A hollow steel post in an acid-fume enclosure needs its top closed; we make 300 a year. Depths are from the post's end. The bore there is 15.5 mm for 9 mm, with a groove 15.9 mm across between 2 and 3.5 mm down. Inside stands a lift screw. Its shoulder is at 10 mm and must stay free endwise, and its 3.98 mm journal ends at 2.5 mm and has to be steadied by a bought polymer bush, 5.58 x 4.1 x 4 mm before it is pressed in. A sample capillary of 1.6 mm crosses the post's top and must be gripped there by an M5 tube nut and ferrule, without entering the post. No bare metal is allowed, and a carriage rises to 0.5 mm below the post's end.

Fumes and the ban on metal lead to PPSU, turned, with the capillary's gland milled afterwards.

An 8 mm spigot ends 2 mm above the screw's shoulder, so the screw floats. The bush sits in its lowest 4 mm, pressed 0.08 mm tight into a 5.5 mm seat. There the spigot is 0.06 mm smaller than the post's bore; if it were tight, it would squeeze the bush onto the journal. Only the top 2.2 mm is a press fit, 0.05 mm over, and a 15.62 mm bead just below springs into the groove.

The head is 25 mm across and 8 mm high, and stays wholly above the post's end, clear of the carriage. The capillary crosses at mid-height through a 1.7 mm eye, flared where it enters, and the M5 gland on the other side keeps 1.5 mm of material above and below its thread. The centre bore stops under the head, so the capillary never meets the screw.

The part in FreeCAD (millimetres):

```python
"""Cap. Pressed into the post (z = 0 is the post's end). The lift screw's top floats in its bush. The capillary passes through its head, where a nut wedges a ferrule onto it."""

import FreeCAD as App
import Part
from FreeCAD import Vector

UNF, G18 = 6.35, 9.73  # diameters of 1/4-28 UNF and G1/8 threads; the cap has neither
TAP_DRILL = {3: 2.5, 4: 3.3, 5: 4.2, UNF: 5.45, G18: 8.8}
CAP_D = 25
CAP_H = 8
CAP_SPIGOT_L = 8
CAP_BUSH = (4.1, 5.5, 4)
CAP_PILOT, CAP_BEAD, CAP_PRESS = -0.03, 0.06, 0.025  # on the seat's radius: the spigot is free round the bush, and pressed only above it
CAP_EYE = (1.7, CAP_H / 2, 3)
CAP_GLAND = (5, 6.5, 8)
CAP_SEAT = 15.5
CAP_SPIGOT = [(CAP_SEAT / 2 + r, z) for r, z in ((-0.35, -CAP_SPIGOT_L), (CAP_PILOT, -7.2), (CAP_PILOT, -3.5), (CAP_BEAD, -2.9), (CAP_BEAD, -2.5), (CAP_PRESS, -2.2), (CAP_PRESS, 0))]
CAP_OUT = [(CAP_D / 2, 0), (CAP_D / 2, CAP_H - 0.6), (CAP_D / 2 - 0.6, CAP_H)]
CAP_IN = [(2.3, 0), (2.3, CAP_BUSH[2] - CAP_SPIGOT_L), (CAP_BUSH[1] / 2, CAP_BUSH[2] - CAP_SPIGOT_L), (CAP_BUSH[1] / 2, 0.2 - CAP_SPIGOT_L), (CAP_BUSH[1] / 2 + 0.2, -CAP_SPIGOT_L)]
NEAR = Vector(0, -1, 0)
FAR = Vector(0, 1, 0)
CLEAR = 1  # the cutters start this far outside the cap


def turned(section):
    points = [Vector(x, 0, z) for x, z in section]
    face = Part.Face(Part.makePolygon(points + points[:1]))
    return face.revolve(Vector(0, 0, 0), Vector(0, 0, 1), 360)


(bore, z, flare), (d, depth, floor) = CAP_EYE, CAP_GLAND
part = turned([*CAP_SPIGOT, *CAP_OUT, (0, CAP_H), (0, 0), *CAP_IN])

# the capillary's eye, with a 90 degree countersink
start = Vector(0, -CAP_D / 2 - CLEAR, z)
part = part.cut(Part.makeCylinder(bore / 2, CAP_D, start, FAR))
part = part.cut(Part.makeCone(flare / 2 + CLEAR, bore / 2, (flare - bore) / 2 + CLEAR, start, FAR))

# the nut's gland, with a deeper step at the tap drill's diameter
start = Vector(0, CAP_D / 2 + CLEAR, z)
part = part.cut(Part.makeCylinder(d / 2, depth + CLEAR, start, NEAR))
part = part.cut(Part.makeCylinder(TAP_DRILL[d] / 2, floor + CLEAR, start, NEAR))

result = part.removeSplitter()
Part.show(result)
```
